A small hinged box clicks shut when a nib on its lid pushes past this spring, which lies crosswise under a flat plate. It bears on two posts whose inner edges are 28 mm apart, each 1.5 mm wide and 0.8 mm deep, and its ends have pockets 31.6 mm long overall, 0.9 mm deep and 1.0 mm wide in front of the posts; midway between them the nib, 4.7 mm wide, bends it by 0.45 mm when shut and 0.75 mm at the crest, where the force should be 3 to 5 N. It must last 4,000 openings near moist fingers, and 50,000 a year go in by hand without adjustment.

A straight wire does the job, and with no bends it has no angles to set and no wrong way round. It is hard-drawn 301 stainless, which needs no coating against moisture, straightened from the coil, cut to length and tumbled to take off the burrs.

Stiffness grows with the fourth power of the diameter. Over the 28 mm span, 0.7 mm gives about 5.4 N/mm, or 4.0 N at the crest. A 0.6 mm wire would give 2.2 N and a 0.8 mm wire 6.9 N, both outside the range.

At the crest each post carries 2.0 N, 11.7 mm from the nib's edge, which strains the wire by 0.36%. That should leave no set; the 4,000 openings are still to be tested.

At 31 mm long it covers the full width of both posts and keeps 0.3 mm free at each end of its pockets.

The part in CadQuery (millimetres):

```python
"""Catch spring."""

import cadquery as cq

WIRE_D = 0.7
WIRE_L = 31

result = cq.Workplane("XY").circle(WIRE_D / 2).extrude(WIRE_L)
```
